On each side of a small robot's thigh a link swings about a fixed pivot that stands out from the side plates, and this part is that pivot. Taking the plates' inner face as zero, the plates are 2.5 mm thick together with a 3 mm reamed hole, the link's ball bearing (3 mm bore) occupies 10.5 to 13 mm outward, and a 6 mm long collar with set screws holds it from outside; inward, only 3.75 mm is free before a fixed post. It must bear 60 N across its axis at the bearing, indoors, and eight are made a year.

The bearing's middle stands 9.25 mm off the plates, so the pivot is a cantilever and bending sets the material. With 60 N the moment is 555 N mm; on the 2.98 mm shank in the plates that is 214 N/mm², even without help from the flange. 42CrMo4 bears that comfortably. I turn it and grind the journal.

A 6.5 mm flange seats on the outer plate, and an M3 thread takes a slotted round nut inside. Thread and nut reach 3.2 mm inward, within the 3.75 mm allowed. The flange spreads the moment over the plate, so it does not rest on the hole's edge alone.

From flange to bearing the body is 4.4 mm thick, narrowed to 4.2 at its end so that it bears on the bearing's inner ring only. The journal is 2.995 mm: the bearing slides on by hand. It runs on to 19 mm, the full length of the collar.

The part in CadQuery (millimetres):

```python
"""Thigh pin. Its axis is z, which runs outward from the middle of the thigh; the plates' inner face lies at z = 9.5."""

import cadquery as cq

THIN = 1.0
SHEET = 1.5
M3 = 3.0
ROUND_NUT = (6, 2.5)
LEAD_IN = 0.3
SLIP = 0.02
PIN_D = 3
PIN_BODY, PIN_FLANGE, PIN_FLANGE_T, PIN_THREAD = 4.4, 6.5, 0.8, 4
BEARING_W, FLANGE_T, BEARING_FIT = 2.5, 0.6, 0.005  # the journal is ground to g6
THIGH_U = 9.5
LINK_U = 20.6
COLLAR_L = 6
NOSE_D = 4.2
PIN_END = LINK_U - FLANGE_T + BEARING_W + COLLAR_L


def step(d, start, end, first=0.0, last=0.0):
    """One diameter of a turned profile, with a chamfer at either end."""
    return ([(d - 2 * first, start)] if first else []) + [(d, start + first), (d, end - last)] + ([(d - 2 * last, end)] if last else [])


def link_pin(inside, outside):
    """A stud through plates that reach from z = inside to outside. A nut draws its flange on to them, and the link's bearing slides on up to its nose."""
    start, flange, nose = inside - ROUND_NUT[1] - 0.7, outside + PIN_FLANGE_T, LINK_U - FLANGE_T
    return (step(M3, start, start + PIN_THREAD, LEAD_IN) + step(PIN_D - SLIP, start + PIN_THREAD, outside) + step(PIN_FLANGE, outside, flange)
            + step(PIN_BODY, flange, nose, 0, (PIN_BODY - NOSE_D) / 2)
            + step(PIN_D - BEARING_FIT, nose, PIN_END, 0, LEAD_IN))


THIGH_PIN = link_pin(THIGH_U, THIGH_U + SHEET + THIN)
profile = [(0, THIGH_PIN[0][1]), *THIGH_PIN, (0, PIN_END)]

result = (
    cq.Workplane("XZ")
    .polyline([(d / 2, z) for d, z in profile])
    .close()
    .revolve(360, (0, 0, 0), (0, 1, 0))
)
```
